The terminal box of a spindle motor sits on the flat top of an aluminium housing and must keep out dust and splashes (IP54). Design the seal between them.

Taken from the box's centre, its rim is 63 square with walls 2.5 thick. In each corner a solid boss reaches in to 20.5 from both centrelines. Under each boss a foot, 7.8 square and 1.0 high, stands on the housing; the feet's outer edges lie 31 from the centrelines. The four screws pass through the feet, 25.2 from both centrelines. Wires and two earth screws come up through the middle. Oil mist and temperatures around 90 °C are normal. The box is opened for repairs. 4,000 a year.

NBR sheet stands oil and this heat, and a flat outline can be cut in one stroke on a steel-rule die.

The feet fix the gap at 1.0, so sheet of 1.2 is squeezed by a sixth however hard the screws are pulled. Ordinary sheet may be 0.2 thinner than its name, and would then not be squeezed at all. It must therefore be ordered to 1.2 ± 0.1, which keeps the squeeze between 9 and 23%.

The outline is 62 square, just inside the rim. Each corner is notched 8.4 to clear its foot by 0.6. The seal thus runs inside the screws, and their holes need no sealing of their own.

A band only as wide as the wall would be too thin to cut and handle. The inner edge therefore reaches 1.2 past walls and bosses, which makes the band 3.2 wide or more all round. The middle stays open for wires and earth screws.

CAD program (build123d, mm):

```python
"""Box gasket."""

from build123d import *

BOX_W = 63
BOX_WALL = 2.5
BOX_BOSS = 11
BOX_RIB = (6, 9)
GASKET_W = 62
GASKET_T = 1.2
FOOT, FOOT_PLAY = 7.8, 0.6  # in the gasket's notched corners


def box_opening(inset=0, ribs=()):
    """The room between the box's walls, corner bosses and ribs."""
    with BuildSketch() as room:
        Rectangle(BOX_W - 2 * BOX_WALL - 2 * inset, BOX_W - 2 * BOX_WALL - 2 * inset)
        with GridLocations(BOX_W, BOX_W, 2, 2):
            Rectangle(2 * (BOX_BOSS + inset), 2 * (BOX_BOSS + inset), mode=Mode.SUBTRACT)
        for x in ribs:
            with Locations((x, -BOX_W / 2)):
                Rectangle(BOX_RIB[0], 2 * BOX_RIB[1], mode=Mode.SUBTRACT)
        fillet(room.vertices(), 2)
    return room.sketch


with BuildPart() as gasket:
    with BuildSketch() as outline:
        Rectangle(GASKET_W, GASKET_W)
        with GridLocations(GASKET_W, GASKET_W, 2, 2):
            Rectangle(2 * (FOOT + FOOT_PLAY), 2 * (FOOT + FOOT_PLAY), mode=Mode.SUBTRACT)
        fillet(outline.vertices(), 1)
        add(box_opening(1.2), mode=Mode.SUBTRACT)
    extrude(amount=GASKET_T)

result = gasket.part
```
